Closes the side opening through which a robot's harness leaves its turret, and carries the elbow fitting of the harness conduit. Rain-tight to IP54 with a gasket behind it.

Coordinates in mm: x forward from the swing axis, z up from the floor.
- Opening to cover: x −142 to 19, z 376 to 521, roughly triangular.
- Tapped M5 holes in the turret's flat pad: (−161, 363), (−40, 363), (84, 364), (−20, 466), (−88, 578), (−145, 461).
- Conduit fitting: centre (−116, 404), spigot for a 48.4 hole. Its three M4 screws, on a 68 circle at 82°, 172° and 262°, pass through into the turret.
- Room: the arm's hub, radius 168 about (180, 580), turns close in front, so stay outside radius 185. The arm's stop bar swings level with the panel, out to radius 223 about the same centre. Its track in the turret reaches radius 229 and ends behind the axis, 19° below the horizontal; above that line stay outside the track. Stay within radius 400 of (215, 345) and above z = 340.

Quantity: 300 a year.

It only has to be flat, light and weatherproof, because the fitting's screws go through it into the casting and the sheet carries no pull from the conduit. Aluminium sheet of 3 mm does that. It is laser-cut, tumbled and painted, and needs no bend.

The outline is set by what lies round it. Its back edge is an arc of 388 mm radius that follows the turret's rounded back. The edge toward the shoulder is hollowed to a 275 mm radius, which keeps the panel 197 mm from the shoulder axis, 29 mm clear of the turning hub. At the rear end of the stop bar's track the edge passes 230 mm from the axis, just outside the track. A straight edge there would cut into that space. Rounded corners of 8 and 10 mm leave nothing to catch a sleeve.

The six screw holes are 5.5 mm, the fitting's three are 4.5, and the conduit's is 48.4.

The part in CadQuery (millimetres):

```python
"""Turret panel, drawn flat: x is the brief's x, y is the brief's z, and the thickness rises along z from the gasket's side to the outer face."""

import math
import cadquery as cq

PLATE = 3  # panels and brackets
BACK_ARC = (215, 345)  # centre of the turret's rounded back
TURRET_GLAND = (-116, 404)
PANEL_OUTLINE = [(-164, 362, 10), (84, 362, 10), (97, 392, 8), (190, 660, -275), (-86, 583, 8), (*BACK_ARC, 388)]
GLAND_HOLE = 48.4


def polar(r, angle):
    return r * math.cos(math.radians(angle)), r * math.sin(math.radians(angle))


def ring(d, count, start=0.0):
    return [polar(d / 2, start + k * 360 / count) for k in range(count)]


def spot(circle, angle):
    u, v, r = circle
    x, y = polar(r, angle)
    return u + x, v + y


def hull(circles):
    """A taut outline round circles (u, v, r), anticlockwise; a negative radius hollows it."""
    leave = [
        math.degrees(math.atan2(b[1] - a[1], b[0] - a[0]) - math.acos((a[2] - b[2]) / math.dist(a[:2], b[:2])))
        for a, b in zip(circles, circles[1:] + circles[:1])
    ]
    outline = cq.Workplane("XY").moveTo(*spot(circles[-1], leave[-1]))
    for k, c in enumerate(circles):
        sweep = (leave[k] - leave[k - 1]) % 360 - (360 if c[2] < 0 else 0)
        outline = outline.lineTo(*spot(c, leave[k - 1])).threePointArc(
            spot(c, leave[k - 1] + sweep / 2), spot(c, leave[k])
        )
    return outline.close()


CLEARANCES = {4: 4.5, 5: 5.5}

PANEL_SCREWS = [(-161, 363), (-40, 363), (84, 364), (-20, 466), (-88, 578), (-145, 461)]
TURRET_GLAND_SCREWS = [(TURRET_GLAND[0] + x, TURRET_GLAND[1] + y) for x, y in ring(68, 4, 90 - 8)[:3]]

result = (
    hull(PANEL_OUTLINE)
    .extrude(PLATE)
    .faces(">Z")
    .workplane(origin=(0, 0, 0))
    .pushPoints(PANEL_SCREWS)
    .hole(CLEARANCES[5])
    .pushPoints(TURRET_GLAND_SCREWS)
    .hole(CLEARANCES[4])
    .pushPoints([TURRET_GLAND])
    .hole(GLAND_HOLE)
)
```
